This open tub is the base of a pool robot. Datum: pool floor, midway between the tracks; x right, y forward, z up, in mm.
- Side frames lie on x ±132. Their 27.5 bosses enter at y ±109, z 68; the rear one must centre on a drive shaft. Their screw sockets, slots 8.8 wide and 10.4 long along y, seat at x ±141: y ±146, z 108 and y ±116, z 37. Frame lengths scatter by 0.8.
- Feet ending at z 21: motor block (underside z 33) x ±82, y −110/−78; filter well x ±92, y −10/52.
- Intake throat: 235 × 31 at y 91, flange on z 17, ribbed tabs at x ±86, y 113–122.
- Brush supports: 15 wide, top z 21, screws at y ±118. Brushes: radius 42 about y ±171, z 41.
- Shell screws: x ±60, y 164, z 117.
- Cable tail: 13 diameter, x 117, z 113; clamp screws x 106/128, y 157.5.
- Each track pulls 120 N at stall.
- Floods with chlorinated water and must drain.
- 40,000 a year.

Many fixed points in one wet part suit a single injection moulding, here in ABS. The floor is 3 mm thick, and the side walls taper from 3.5 to 2.4 mm for draft.

The frames decide the side holes. Only the rear drive hole is round, 27.9 mm, and centres the boss within 0.2 mm. The front one is a slot of 27.9 × 29.5 mm, which leaves 1 mm each way for the 0.8 mm scatter. If the screws slip, the rear hole alone takes 120 N on 27.5 × 2.9 mm, only 1.5 MPa. Slides form these holes.

Front and rear walls step outward at z 85, so the ledges pass 2 mm over the brush tips. Screw heads sit in cups sunk into the floor, so they don't stand out below it. Seven 17 mm drains, fifteen smaller floor holes and eleven vents in the rear wall let water in and out. The cable's tail lies in a cradle 1 mm narrower than itself.

The model, in CadQuery:

```python
"""Chassis."""

import math
import cadquery as cq

SIDES = (-1, 1)
DRAFT = 1.0
RIB_DRAFT, PIN_DRAFT = 0.6, 0.55
WHEEL_R = 62
TRACK_BAND = 3.5
TREAD_HEIGHT = 2.5
WHEEL_GROOVES = 48
RUN_TEETH = 35
PITCH_R = WHEEL_R + TRACK_BAND / 2  # the band bends about its middle, so its teeth are spaced there
TOOTH_PITCH = 2 * math.pi * PITCH_R / WHEEL_GROOVES
WHEEL_Y = RUN_TEETH * TOOTH_PITCH / 2
AXLE_Z = WHEEL_R + TRACK_BAND + TREAD_HEIGHT
MODULE = 2
RING_TEETH = 54
PINION_TEETH = 17
CENTRES = MODULE * (RING_TEETH - PINION_TEETH) / 2
DRIVE_Y = CENTRES - WHEEL_Y
SUPPORT_SCREW_Y = 118
SUPPORT_W = 15
FRAME_SCREWS = [(e * y, z) for e in SIDES for y, z in ((WHEEL_Y, 108), (116, 37))]
FRAME_SEAT = 141
FRAME_SLOT = 1.6  # the rear drive boss locates the frame; the front one lies in a slot, so much longer than wide, and the frame's own sockets are slotted alike for the four round screw bosses
DRIVE_BOSS_D = 27.5
CHASSIS_X, CHASSIS_WALL, FLOOR_Z, CHASSIS_TOP = 132, 3, 14, 117
CHASSIS_SIDE = [(127, FLOOR_Z), (127.8, 46), (131.5, 63), (149, 85), (169, 85), (170, CHASSIS_TOP)]
SEAT_Z = 21  # top of the screw cups in the floor
INTAKE_Y, INTAKE_L, INTAKE_W = 91, 230, 26
DRAIN_Y, DRAIN_PITCH, DRAIN_D, DRAINS = -58, 26, 17, 7
VENT_Z, VENT_PITCH, VENT_D, VENTS = 98, 16.7, 7, 11
WEEP_HOLES = [(s * x, y, d) for s in SIDES for x, y, d in ((15, 8, 7), (55, 6, 7), (90, 12, 7), (118, 6, 7), (116, -58, 10), (78, 28, 4.5), (44, 115, 5))] + [(0, 26, 4.5)]
CLIP_X, CLIP_W, CLIP_Y = 86, 24, 113  # two notches ahead of the intake take the throat's tabs
NOSE_SCREWS, LEDGE_Z = [(s * 60, 164) for s in SIDES], CHASSIS_SIDE[-2][1] + CHASSIS_WALL
WELL_FEET = [(s * 92, y) for s in SIDES for y in (-10, 52)]
BLOCK_FLOOR = 33
BLOCK_FEET = [(s * 82, y) for s in SIDES for y in (-110, -78)]
RELIEF_X = 117
RELIEF_Z = 113
TAIL_D = 13
CRADLE_Y = 153
TAIL_SQUEEZE = 0.5
CLAMP_SCREWS = [(RELIEF_X + s * 11, CRADLE_Y + 4.5) for s in SIDES]
BIG_HOLE, BIG_PILOT, BIG_BOSS = 4.3, 3.1, 8.4
SIDE_VIEW = "YZ"  # sketched in y, z; it grows along +x
REAR_VIEW = "XZ"  # sketched in x, z; it grows along -y


def tan(degrees):
    return math.tan(math.radians(degrees))


def both(half):
    """A symmetric outline from its right half, listed from the bottom up."""
    return [*half, *((-x, y) for x, y in reversed(half))]


def inset_outline(points, inset):
    """The counterclockwise outline through points, set in by inset with sharp corners."""
    points = [cq.Vector(x, y, 0) for x, y in points]
    up = cq.Vector(0, 0, 1)
    corners = []
    for a, b, c in zip(points[-1:] + points[:-1], points, points[1:] + points[:1]):
        m, n = up.cross((b - a).normalized()), up.cross((c - b).normalized())
        corner = b + (m + n) * (inset / (1 + m.dot(n)))
        corners.append((corner.x, corner.y))
    return corners


def posts(d, z0, z1, points, draft=0, on="XY"):
    """Round bosses or holes of diameter d at z0; they narrow by draft toward z1."""
    high = abs(z1 - z0)
    base, direction = cq.Vector(0, 0, z0), cq.Vector(0, 0, z1 - z0)
    if draft:
        solid = cq.Solid.makeCone(d / 2, d / 2 - high * tan(draft), high, base, direction)
    else:
        solid = cq.Solid.makeCylinder(d / 2, high, base, direction)
    return cq.Workplane(on).pushPoints(points).eachpoint(lambda loc: solid.moved(loc), True)


def across(profile, half):
    """A side profile of (y, z) extruded across the robot."""
    return cq.Workplane(SIDE_VIEW).polyline(profile).close().extrude(half, both=True)


def support_cups(height, outset=0):
    y0, y1 = SUPPORT_SCREW_Y - 7.3, 140
    return (
        cq.Workplane("XY", origin=(0, 0, FLOOR_Z))
        .pushPoints([(0, e * (y0 + y1) / 2) for e in SIDES])
        .rect(SUPPORT_W + 0.8 + 2 * outset, y1 - y0 + 2 * outset)
        .extrude(height, taper=DRAFT)
    )


def chassis_room(inset=CHASSIS_WALL):
    profile = both([*CHASSIS_SIDE[:-1], (CHASSIS_SIDE[-1][0] + 1, CHASSIS_TOP + 33)])
    x, top = CHASSIS_X - inset - 0.5, CHASSIS_TOP + 40
    side_walls = (
        cq.Workplane(REAR_VIEW)
        .polyline(both([(x, FLOOR_Z), (x + (top - FLOOR_Z) * tan(RIB_DRAFT), top)]))
        .close()
        .extrude(200, both=True)
    )
    return (
        across(inset_outline(profile, inset), 150)
        .intersect(side_walls)
        .cut(support_cups(SEAT_Z + inset - FLOOR_Z, 0.85 * inset))
        .cut(posts(9.4 + 1.7 * inset, FLOOR_Z, SEAT_Z - CHASSIS_WALL + inset, BLOCK_FEET + WELL_FEET, DRAFT))
    )


def chassis_side_holes():
    """The round hole at the rear centres the side frame on the output shaft; the slot at the front keeps it level."""
    d = DRIVE_BOSS_D + 0.4
    slot = cq.Workplane(SIDE_VIEW).center(-DRIVE_Y, AXLE_Z).slot2D(FRAME_SLOT + d, d).extrude(150, both=True)
    return [
        posts(BIG_PILOT, -150, 150, FRAME_SCREWS, on=SIDE_VIEW),
        posts(d, -150, 150, [(DRIVE_Y, AXLE_Z)], on=SIDE_VIEW),
        slot,
    ]


def chassis_vents():
    points = [((k - VENTS // 2) * VENT_PITCH, VENT_Z) for k in range(VENTS)]
    return posts(VENT_D, 160, 200, points, on=REAR_VIEW)


def clip_notches():
    outline = (
        cq.Sketch()
        .push([(s * CLIP_X, (CLIP_Y + 135) / 2) for s in SIDES])
        .rect(CLIP_W, 135 - CLIP_Y)
        .reset()
        .vertices()
        .fillet(2)
    )
    return cq.Workplane("XY", origin=(0, 0, FLOOR_Z)).placeSketch(outline).extrude(12, taper=DRAFT)


def boss_hollows():
    """The tall bosses are cored out from below, up to their screws."""
    return posts(4.6, LEDGE_Z - CHASSIS_WALL, CHASSIS_TOP - 16, NOSE_SCREWS + CLAMP_SCREWS, RIB_DRAFT)


def tail_slot():
    r = TAIL_D / 2 - TAIL_SQUEEZE
    return (
        cq.Workplane(REAR_VIEW, origin=(RELIEF_X, 175, 0))
        .polyline(both([(r - 0.1, RELIEF_Z - r), (r + 0.3, CHASSIS_TOP + 10)]))
        .close()
        .extrude(175 - (CRADLE_Y - 1))
        .edges("|Y")
        .edges("<Z")
        .fillet(r - 0.2)
    )


chassis = across(both(CHASSIS_SIDE), CHASSIS_X)
for s in SIDES:
    chassis = chassis.union(posts(BIG_BOSS, s * CHASSIS_X, s * FRAME_SEAT, FRAME_SCREWS, DRAFT, SIDE_VIEW))
chassis = chassis.cut(chassis_room()).cut(support_cups(SEAT_Z - FLOOR_Z))

support_screws = [(0, e * SUPPORT_SCREW_Y) for e in SIDES]
chassis = (
    chassis.union(posts(BIG_BOSS - 0.6, SEAT_Z + 1, BLOCK_FLOOR - 0.8, support_screws, RIB_DRAFT))
    .cut(posts(BIG_PILOT, SEAT_Z, BLOCK_FLOOR, support_screws))
    # sunk screws
    .cut(posts(9.4, FLOOR_Z, SEAT_Z - CHASSIS_WALL, BLOCK_FEET + WELL_FEET, DRAFT))
    .cut(posts(BIG_HOLE, FLOOR_Z, SEAT_Z, BLOCK_FEET + WELL_FEET))
)

# intake and drains
intake = (
    cq.Workplane("XY", origin=(0, INTAKE_Y, FLOOR_Z))
    .rect(INTAKE_L + 5.4, INTAKE_W + 5.4)
    .extrude(CHASSIS_WALL)
    .edges("|Z")
    .fillet(6.2)
)
drains = (
    cq.Workplane("XY", origin=(0, DRAIN_Y, FLOOR_Z))
    .rarray(DRAIN_PITCH, 1, DRAINS, 1)
    .circle(DRAIN_D / 2)
    .extrude(CHASSIS_WALL)
)
chassis = chassis.cut(intake).cut(drains)
for x, y, d in WEEP_HOLES:
    chassis = chassis.cut(posts(d, FLOOR_Z, FLOOR_Z + CHASSIS_WALL, [(x, y)]))
chassis = chassis.cut(clip_notches())

# Bosses for the shell's nose, and the cradle of the cable's tail between two more
cradle_x0, cradle_x1 = CLAMP_SCREWS[0][0], CHASSIS_X - 1.5
cradle = (
    cq.Workplane("XY", origin=((cradle_x0 + cradle_x1) / 2, CRADLE_Y + 1.4, LEDGE_Z - 1))
    .rect(cradle_x1 - cradle_x0, 2.8)
    .extrude(CHASSIS_TOP - LEDGE_Z + 1, taper=RIB_DRAFT)
)
chassis = (
    chassis.union(cradle)
    .union(posts(BIG_BOSS - 0.6, LEDGE_Z - 1, CHASSIS_TOP, NOSE_SCREWS + CLAMP_SCREWS, RIB_DRAFT))
    .cut(posts(BIG_PILOT, CHASSIS_TOP, CHASSIS_TOP - 14, NOSE_SCREWS + CLAMP_SCREWS, PIN_DRAFT))
    .cut(boss_hollows())
    .cut(tail_slot())
)
for holes in (*chassis_side_holes(), chassis_vents()):
    chassis = chassis.cut(holes)

result = chassis
```
